Light that cells scatter slightly off a laser's line is measured by a photodiode straight ahead. Design its housing; 600 a year. The direct beam must not reach the diode. An upright capillary fans it out sideways, in the horizontal plane.

Datum: optical plate's surface z = 0, on the capillary's axis; beam along +x at z = 27.

- Plate: M3 threads at (42,±11.5).
- Light cover: face at x = 19 with a 5 mm hole. Don't touch it; it moves during alignment.
- To be held: a lens 6 mm across and 2.5 thick, near the cover; a filter 8 x 2; a TO-5 photodiode, can 8.2 x 3.8, tab reaching 5.4 from its axis, leads 9.7 long behind the can; a steel pin 2 x 16 as beam stop.
- Amplifier board: 38 x 16 x 1.6, upright, soldered to the leads, one M3 screw 10 below them.
- Neighbouring detectors leave ±7 free at x = 19, ±16 at x = 26, ±20 beyond.

All the optics have to share one axis, so they sit in stepped bores in a single milled block of 6061, black anodised against reflections.

The block is 16 wide, the board's width, and starts at x = 26. Nearer the cover the other detectors leave too little room, so a snout 7.8 across carries the lens up to x = 19.3, 0.3 short of the cover.

From the front come a 6.1 mm lens seat and a 5 mm light path. From the back, an 8.3 mm bore takes filter and diode can, and an 11.5 mm one the diode's rim and tab. The back face at x = 54 lets the leads reach 0.9 through the board, enough to solder. The board's screw goes in at z = 17.

The stop pin lies level across the light path at x = 28.5, in the plane of the fanned beam. It leaves 1.5 mm open above and below for scattered light. Feet 5 thick take the two screws.

CAD program (CadQuery, mm):

```python
"""Forward scatter housing."""

import cadquery as cq

PITCH = 0.5  # M3
BEAM = 27
FOOT_T = 5
HOOD_W = 38
SCATTER_PATH = 5
TAP_DEEP = 6
SMALL_SEAT = 6.1
SMALL_DEEP = 4
DIODE_SEAT, CAN_L, RIM_SEAT, BAND_T = 8.3, 3.8, 11.5, 2  # TO-5 can, its rim and tab, and the 488 nm filter before it
SCATTER_X = 26
SCATTER_END = 54
SCATTER_W = 16
FORWARD_H = 38
DIODE_X = 43
STOP_L = 16
BAND_X = DIODE_X - BAND_T - 0.2
SNOUT_X, SNOUT_D = HOOD_W / 2 + 0.3, 7.8  # carries the lens up to the light cover
SCATTER_FEET = [(42, -11.5), (42, 11.5)]
SCATTER_HOLE = 3
FORWARD_SEAT = (SCATTER_END, 0, 20)
BEAM_STOP = (SCATTER_X + 2.5, SCATTER_W / 2, BEAM)


def rod(d, x0, x1):
    """A cylinder along the beam."""
    return cq.Workplane("YZ", origin=(x0, 0, BEAM)).circle(d / 2).extrude(x1 - x0)


def tapped(d, deep, place):
    """A blind hole along -x that ends in the drill's point."""
    core = d - PITCH
    core_deep = deep + 3 * PITCH
    return (
        cq.Workplane("XZ", origin=place)
        .polyline([
            (0, 0),
            (0, d / 2),
            (-deep, d / 2),
            (-deep, core / 2),
            (-core_deep, core / 2),
            (-core_deep - 0.3 * core, 0),
        ])
        .close()
        .revolve(360, (0, 0), (1, 0))
    )


def scatter_housing(height, board_seat):
    middle = (SCATTER_X + SCATTER_END) / 2
    length = SCATTER_END - SCATTER_X
    feet = (
        cq.Workplane("XY")
        .center(SCATTER_FEET[0][0], 0)
        .slot2D(2 * SCATTER_FEET[1][1] + 8, 8, 90)
        .extrude(FOOT_T)
    )
    base = (
        cq.Workplane("XY")
        .center(middle, 0)
        .rect(length, SCATTER_W)
        .extrude(FOOT_T)
        .union(feet)
        .edges("|Z")
        .edges(cq.selectors.BoxSelector((SCATTER_X + 1, -9, -1), (SCATTER_END - 1, 9, FOOT_T + 1)))
        .fillet(3.3)
    )
    block = cq.Workplane("XY").center(middle, 0).rect(length, SCATTER_W).extrude(height)
    bores = cq.Workplane("XY").pushPoints(SCATTER_FEET).circle(3.4 / 2).extrude(12)
    x, y, z = board_seat
    return (
        base.union(block)
        .cut(bores)
        # snout, lens seat, light path
        .union(rod(SNOUT_D, SNOUT_X, SCATTER_X))
        .cut(rod(SMALL_SEAT, SNOUT_X, SNOUT_X + SMALL_DEEP))
        .cut(rod(SCATTER_PATH, SNOUT_X, SCATTER_END))
        .cut(rod(DIODE_SEAT, BAND_X, SCATTER_END))
        .cut(rod(RIM_SEAT, DIODE_X + CAN_L, SCATTER_END))
        .cut(tapped(3, TAP_DEEP, (x, y, z - SCATTER_HOLE)))
    )


# a black pin lies across here, in the plane in which the capillary fans the direct beam
stop = cq.Workplane("XZ", origin=BEAM_STOP).circle(2.05 / 2).extrude(STOP_L)

result = scatter_housing(FORWARD_H, FORWARD_SEAT).cut(stop)
```
